A small air piston lands on the steel rim of a stop screw, up to two or three times a second. A pad in the screw's tip must soften the blow before steel meets steel.

The pad's seat, measured from the tip's rim:
- a cup 4.0 mm across and 3.5 mm deep, with a small chamfer at the mouth;
- at its floor, an undercut 4.8 mm across and 1.0 mm wide.

The piston brings 0.007 J. Afterwards the rim, not the pad, carries its thrust, so the pad must be able to squeeze flush. It is pushed in from the front by hand, must not trap air behind it, and must not work loose. Surroundings: dry or slightly greasy air, 0 to 60 °C. 20,000 pads a year.

The pad is 4.0 mm long in a 3.5 mm cup, so it stands 0.5 mm proud and is squeezed about 12% when the piston reaches the rim. Stopping 0.007 J over 0.5 mm takes 14 N on average, a load that a pad this small can give in TPU of about 90 Shore A. TPU also resists tearing under repeated blows better than soft rubber.

Squeezed rubber must go somewhere. The body is 3.7 mm across, which leaves 0.15 mm all round, and a 1.3 mm hole runs through the middle. The same hole lets air out as the pad goes in.

A 4.6 mm bead at the back squeezes through the 4.0 mm mouth and springs into the undercut. Its back is tapered to ease it in; its front shoulder is square so that it holds. Injection moulding suits the size, parted and gated at that shoulder, away from the striking face.

The model, in CadQuery:

```python
"""Cushion pad. Its back is z = 0, on the floor of the bolt's cup. The hole lets the air out as it goes in, and gives the rubber room."""

import cadquery as cq

EDGE = 0.3  # broken edges and small lead-ins
CUP_L = 3.5
PAD_D, PAD_VENT_D, PAD_PROUD = 3.7, 1.3, 0.5  # squeezed 12% when the piston lands on the rim
PAD_BEAD_D, PAD_BEAD_L = 4.6, 0.95  # snaps into the undercut

length = CUP_L + PAD_PROUD
pad = (
    cq.Workplane("XZ")
    .polyline([
        (PAD_VENT_D / 2, 0), (PAD_VENT_D / 2, -length), (PAD_D / 2, -length), (PAD_D / 2, -PAD_BEAD_L),
        (PAD_BEAD_D / 2, -PAD_BEAD_L), (PAD_BEAD_D / 2, EDGE - PAD_BEAD_L), (PAD_D / 2, 0),
    ])
    .close()
    .revolve(360, (0, 0), (0, 1))
    .faces("<Z")
    .edges(cq.selectors.RadiusNthSelector(-1))
    .fillet(EDGE)
)

result = pad
```
